- Horizontal link of a weeding arm: hangs a second actuator under the output of the first, which swings it.
- Datum: the upper actuator's output face on its axis; z up.
- Output flange: 40 across, standing 2.5 out of its housing; six M4 threads on a 28 circle from 0 degrees, three 3 mm dowels at 90, 210 and 330 degrees, 3.5 proud.
- Side plate: bears at x = 52, clear holes for M5 at y = -22, 0, 22, z = -3.5.
- Travel stops: polyurethane sleeves 10 across on a 46 radius, z = 2.5 to -5.5. They need an 18 mm wide striker centred on -x.
- The lower actuator's top lies at z = -10.
- Loads: 30 N m about z; 37 N m of twist about x.
- Dusty, wet; 100 a year.

Only 12.5 mm lies between the upper housing and the lower actuator. A 10 mm plate from z = -8.5 to 1.5 leaves 1 mm above and 1.5 below. That rules out raised screw heads, so the six M4 are countersunk from beneath.

A 40 mm seat, 1.5 deep, centres the plate on the flange, and holes for the three dowels pass the torque.

The far end takes M5 threads in its edge, with 2.5 mm of metal above and below each. At 64 mm wide the plate sees about 19 MPa from the 37 N m of twist.

The striker is part of the plate, a tongue that reaches 55 mm from the axis. At 30 N m it meets its stop, 43.8 mm out along the tongue, with 685 N, about 17 MPa at its root, where fillets lead into the hub.

Seat, countersinks and edge threads lie on three different sides, so it is milled from 6061 flat bar in three set-ups.

The part in FreeCAD (millimetres):

```python
"""Yoke top. z = 0 lies on the swing actuator's flange."""

import math
import FreeCAD as App
import Part
from FreeCAD import Vector


def sin(angle):
    return math.sin(math.radians(angle))


def cos(angle):
    return math.cos(math.radians(angle))


def circle_of(diameter, count, start=0):
    """Places on a bolt circle."""
    return [(diameter / 2 * cos(start + 360 * k / count), diameter / 2 * sin(start + 360 * k / count)) for k in range(count)]


CLEAR = {3: 3.4, 4: 4.5, 5: 5.5, 6: 6.6, 8: 9, 10: 11}  # ISO 273 medium
PITCH = {3: 0.5, 4: 0.7, 5: 0.8, 6: 1, 8: 1.25, 10: 1.5}  # ISO 261 coarse
SINK = 2.24  # ISO 10642 head across, per diameter
LEAD_IN = 0.5
DOWEL_PLAY = 0.1
JOINT_PCD = 92
JOINT_L = 58
OUTPUT_D = 40
OUTPUT_PCD = 28
OUTPUT_SCREWS = 6
OUTPUT_RECESS = 1.5
OUTPUT_DOWELS = circle_of(OUTPUT_PCD, 3, 90)
OUTPUT_DOWEL = 3
OUTPUT_DOWEL_SUNK = 4
YOKE_D = 64
YOKE_T = 10
YOKE_SCREWS = (-22, 0, 22)
YOKE_STEP = 1
STRIKE_X = -7
YOKE_UNDER = OUTPUT_RECESS - YOKE_T
TONGUE_W = 18


def top(z):
    """A face that looks along +z."""
    return App.Placement(Vector(0, 0, z), App.Rotation())


def under(z):
    """A face that looks along -z; y changes its sign on it."""
    return App.Placement(Vector(0, 0, z), App.Rotation(Vector(1, 0, 0), 180))


def holes(face, spots, diameter, depth):
    into = face.Rotation.multVec(Vector(0, 0, -1))
    return [Part.makeCylinder(diameter / 2, depth, face.multVec(Vector(x, y, 0)), into) for x, y in spots]


def cones(face, spots, diameter, end_diameter, depth):
    """Conical cuts, from the diameter on the face to the one at depth."""
    into = face.Rotation.multVec(Vector(0, 0, -1))
    return [Part.makeCone(diameter / 2, end_diameter / 2, depth, face.multVec(Vector(x, y, 0)), into) for x, y in spots]


def tapped(face, spots, size, depth):
    """Blind threads, drilled three pitches deeper."""
    drill = round(size - PITCH[size] + 0.01, 1)
    return holes(face, spots, size, depth) + holes(face, spots, drill, depth + 3 * PITCH[size])


def countersunk(face, spots, size, depth):
    return holes(face, spots, CLEAR[size], depth) + cones(face, spots, SINK * size, size, (SINK - 1) * size / 2)


def seat(face, spots, diameter, depth):
    """A bore with its lead-in."""
    return holes(face, spots, diameter, depth) + cones(face, spots, diameter + 2 * LEAD_IN, diameter, LEAD_IN)


YOKE_X = STRIKE_X + JOINT_L
YOKE_MID = YOKE_UNDER + YOKE_T / 2


def tongued(reach, hub, fillet):
    """The yoke's outline with a tongue that stands out from its hub along -x."""
    r = hub / 2
    w = TONGUE_W / 2
    end = -JOINT_PCD / 2
    lean = math.degrees(math.asin((w + fillet) / (r + fillet)))
    half = (lean + 90) / 2
    root = -(r + fillet) * cos(lean)
    shoulder = (-r * cos(lean), r * sin(lean))
    hub_mid = (r * cos(135 - lean / 2), r * sin(135 - lean / 2))
    fillet_mid = (root + fillet * cos(half), w + fillet - fillet * sin(half))

    def line(*points):
        return Part.LineSegment(*[Vector(x, y, YOKE_UNDER) for x, y in points]).toShape()

    def arc(*points):
        return Part.Arc(*[Vector(x, y, YOKE_UNDER) for x, y in points]).toShape()

    def across(point):
        return (point[0], -point[1])

    return Part.Face(Part.Wire([
        line((reach, -r), (reach, r)),
        line((reach, r), (0, r)),
        arc((0, r), hub_mid, shoulder),
        arc(shoulder, fillet_mid, (root, w)),
        line((root, w), (end, w)),
        arc((end, w), (end - w, 0), (end, -w)),
        line((end, -w), (root, -w)),
        arc((root, -w), across(fillet_mid), across(shoulder)),
        arc(across(shoulder), across(hub_mid), (0, -r)),
        line((0, -r), (reach, -r)),
    ]))


reach = YOKE_X + YOKE_STEP
end_face = App.Placement(Vector(reach, 0, 0), App.Rotation(Vector(1, 1, 1), 120))  # x along y, y along z

part = tongued(reach, YOKE_D, 8.5).extrude(Vector(0, 0, YOKE_T))
tools = seat(top(OUTPUT_RECESS), [(0, 0)], OUTPUT_D, OUTPUT_RECESS)
tools += countersunk(under(YOKE_UNDER), circle_of(OUTPUT_PCD, OUTPUT_SCREWS), 4, YOKE_T)
tools += holes(top(0), OUTPUT_DOWELS, OUTPUT_DOWEL + DOWEL_PLAY, OUTPUT_DOWEL_SUNK)
tools += tapped(end_face, [(y, YOKE_MID) for y in YOKE_SCREWS], 5, 13)
for tool in tools:
    part = part.cut(tool)

result = part.removeSplitter()
Part.show(result)
```
